Each rear leg of a spraying drone carries a radio whip antenna. The piece wanted here holds the antenna to the leg, and one shape must serve left and right.

- Leg: aluminium tube, 18 mm, undrilled at this place.
- Antenna: 16 g, about 140 mm long, its base axis square to the leg and 19 mm behind the leg's axis, pointing outboard.
- The antenna's base is 10 mm across for the 9.5 mm next to its shoulder, and 12 mm beyond. It narrows at the shoulder to a 6.35 mm threaded neck, 8 mm long, with a nut 3 mm thick and 8 mm across flats.
- The shoulder sits 3 mm inboard of the leg's axis.
- Height on the leg is set by hand at assembly.
- Vibration, spray mist and sun.
- 120 a year.

With no hole in the leg and the height set by hand, the piece grips by friction: a slit collar, 16 mm long with a 3.4 mm wall, closed by one M3 screw. Its nut sits in a hexagonal pocket and needs no second key. For a 16 g antenna that is enough.

A web 12 mm thick runs back from the collar. The antenna's base drops 9 mm into a 10.4 mm bore, whose 0.2 mm of play all round lets it in freely and catches it if the nut slackens. The 3 mm wall left behind has a 6.8 mm hole for the neck. Shoulder and nut pinch that wall, which steadies the antenna against vibration, and the 8 mm thread has room for both. Thread lock keeps the nut tight. Between the two bores 4.7 mm of material remains.

The shape is the same above and below its middle, so it turns over to fit the other leg. Printing in PA12 makes the crossing bores without tooling, which suits 120 a year.

CAD program (CadQuery, mm):

```python
"""Antenna clamp."""

import cadquery as cq

M3_CLEAR = 3.4
SMA_D = 6.35
LUG_W = 12
TUBE_D = 18
COLLAR_WALL, COLLAR_PLAY, COLLAR_SLIT, COLLAR_SCREW = 3.5, 0.2, 2.5, 7
NUT_AF, NUT_POCKET, NUT_PLAY = 5.5, 2, 0.25
WHIP_Y = 19
WHIP_D = 10
HEIGHT = 16

screw_x = TUBE_D / 2 + COLLAR_SCREW
reach = screw_x + 4.5

# The outside of a slit collar, with its lug toward x and a pocket for the nut
collar = cq.Workplane("XY").circle(TUBE_D / 2 + COLLAR_WALL).extrude(HEIGHT / 2, both=True)
lug = (
    cq.Workplane("XY")
    .box(reach, LUG_W, 10, centered=(False, True, True))
    .edges("|Y and >X")
    .fillet(4)
)
nut_pocket = (
    cq.Workplane("XZ", origin=(screw_x, LUG_W / 2, 0))
    .circle(4.3)
    .polygon(6, NUT_AF + NUT_PLAY, circumscribed=True)
    .extrude(-NUT_POCKET)
)

# The block that holds the whip
block = (
    cq.Workplane("XY")
    .box(12, WHIP_Y + 7.5 - 8, 15, centered=(True, False, True))
    .translate((0, 8, 0))
    .edges("|X and >Y")
    .fillet(7)
)

# The collar's bore with lead-ins, its slit and its screw hole
r = (TUBE_D + COLLAR_PLAY) / 2
h = HEIGHT / 2
bore = (
    cq.Workplane("XZ")
    .polyline([(0, -h), (r + 0.5, -h), (r, 0.5 - h), (r, h - 0.5), (r + 0.5, h), (0, h)])
    .close()
    .revolve(360, (0, 0, 0), (0, 1, 0))
)
slit = cq.Workplane("XY").box(16, COLLAR_SLIT, HEIGHT).translate((TUBE_D / 2 + 6, 0, 0))
screw_hole = (
    cq.Workplane("XZ", origin=(screw_x, 0, 0))
    .circle(M3_CLEAR / 2)
    .extrude(LUG_W / 2, both=True)
)

# A bore with a lead-in for the whip, and the hole for its SMA connector
seat_r = (WHIP_D + 0.4) / 2
seat = (
    cq.Workplane("XY", origin=(6, WHIP_Y, 0))
    .polyline([(0, 0), (0, seat_r + 0.5), (-0.5, seat_r), (-9, seat_r), (-9, 0)])
    .close()
    .revolve(360, (0, 0, 0), (1, 0, 0))
)
sma_hole = cq.Workplane("YZ", origin=(-6, WHIP_Y, 0)).circle((SMA_D + 0.45) / 2).extrude(6)

result = (
    collar.union(lug)
    .union(nut_pocket)
    .union(block)
    .cut(bore)
    .cut(slit)
    .cut(screw_hole)
    .cut(seat)
    .cut(sma_hole)
)
```
